- Carries water and dirt from a beating rubber valve to the hose of a pool cleaner.
- Datum: the pipe's valve end.
- Valve cuff: soft, 34 mm outside, bore 27.6 mm, ending at 15 mm. Its first 5 mm are relieved to 28.5 mm. A hard ring outside squeezes it.
- Nut at 58.5 mm: a face toward the valve that must stop the pipe, with a 30.8 mm hole and a 35.4 mm bore before it. Water must also pass here, outside the pipe.
- Outer pipe, turning freely around it: bore 29.5 mm at 80 mm, 27.3 at 201 and 28.3 at 258, where it ends.
- Between the pipes leave at least 110 mm² for the valve's pulse.
- The bore must everywhere exceed the open valve's 336 mm².
- Load: about 31 N toward the hose when the valve shuts, six times a second.
- Chlorinated water, grit. 60,000 a year.

Two areas compete inside the outer pipe's 27.3 mm neck: the bore and the gap around it. A 1.1 mm wall serves both. At the neck the bore is 22.1 mm, 384 mm², and the 1.5 mm gap leaves 122 mm².

The pipe is PP, moulded on two cores that meet at that neck, 201 mm along. It widens both ways by 0.52 degrees a side, which lets the cores out and follows the outer pipe.

A 0.3 mm barb, 5 mm from the end, snaps into the cuff's relief. The cuff butts on a 1.2 mm collar, which takes the thrust of the shut valve.

Four pins stop the pipe at the nut and leave water passages between them. Each bears on 1.6 by 1.3 mm, so 31 N gives 3.7 MPa. Four nibs near the neck stand 0.3 mm short of the outer pipe and keep the gap even. They take 8 mm² of it, which leaves 114 mm² there, still above the 110 mm² needed. The pipe is 254 mm long, 4 mm short of its neighbour.

CAD program (OpenSCAD, mm):

```openscad
// Inner pipe.

$fn = 96;

SHOULDER = 236;
OVERTRAVEL = 1;
NUT_FLANGE_T = 2.5;
OUTLET = 189;
CUFF_R = 17;
PIPE_BARB = 0.3;
PIPE_STOP_T = 1.2;
PIPE_FROM = 174;
PIPE_NECK = 375;
PIPE_TO = 428;
PIPE_NECK_R = 12.15;
PIPE_WALL = 1.1;
PIPE_DRAFT = 0.52;
PIN_R = 17.2;
PIN_L = 9;
PIN_T = 1.6;
NIB_AT = 372;
RING_GAP = 1.5;
NUT_TOP = SHOULDER - OVERTRAVEL;
PIN_TOP = NUT_TOP - NUT_FLANGE_T;
eps = 0.01;

barb = PIPE_FROM + 5;
stop = OUTLET + PIPE_STOP_T;  // the cuff butts on the stop, which takes the thrust of the shut diaphragm

// The outside of the inner pipe, which widens both ways from where its cores meet.
function pipe_r(station) = PIPE_NECK_R + abs(station - PIPE_NECK) * tan(PIPE_DRAFT);

// Arc of radius r in the inner corner p, from the edge towards a to the edge towards b.
function inner_fillet(a, p, b, r, steps = 12) =
    let (
        u = (a - p) / norm(a - p),
        v = (b - p) / norm(b - p),
        half = acos(u * v) / 2,
        away = (u + v) / norm(u + v),
        centre = p + away * r / sin(half),
        middle = atan2(-away[1], -away[0])
    )
    [for (i = [0 : steps])
        let (angle = middle + (90 - half) * (1 - 2 * i / steps))
        centre + r * [cos(angle), sin(angle)]];

module pipe_body() {
    stop_edge = [CUFF_R - 0.4, stop];
    neck = [PIPE_NECK_R, PIPE_NECK];
    rotate_extrude()
        polygon(concat(
            [
                [0, PIPE_FROM],
                [pipe_r(PIPE_FROM) - 0.3, PIPE_FROM],
                [pipe_r(barb) + PIPE_BARB, barb - 0.5],
                [pipe_r(barb) + PIPE_BARB, barb],
                [pipe_r(barb), barb],
                [pipe_r(OUTLET), OUTLET],
                [CUFF_R - 0.4, OUTLET],
                stop_edge
            ],
            inner_fillet(stop_edge, [pipe_r(stop), stop + 0.4], neck, 0.5),
            [
                neck,
                [pipe_r(PIPE_TO), PIPE_TO],
                [0, PIPE_TO]
            ]
        ));
}

module inner_pipe_bore() {
    low = PIPE_FROM - eps;
    high = PIPE_TO + eps;
    rotate_extrude()
        polygon([
            [0, low],
            for (z = [low, PIPE_NECK, high]) [pipe_r(z) - PIPE_WALL, z],
            [0, high]
        ]);
}

module pins(top, radius) {
    root = pipe_r(top) - 0.5;
    for (angle = [0 : 90 : 270])
        rotate([0, 0, angle])
            rotate([90, 0, 0])
                linear_extrude(PIN_T, center = true)
                    polygon([
                        [root, top - PIN_L - 2],
                        [radius, top - PIN_L + 3],
                        [radius, top - 0.5],
                        [radius - 0.5, top],
                        [root, top]
                    ]);
}

translate([0, 0, -PIPE_FROM])
    difference() {
        union() {
            pipe_body();

            // Pins that bear on the cartridge nut, and nibs that keep the ring gap even
            pins(PIN_TOP, PIN_R);
            pins(NIB_AT, pipe_r(NIB_AT) + RING_GAP - 0.3);
        }
        inner_pipe_bore();
    }
```
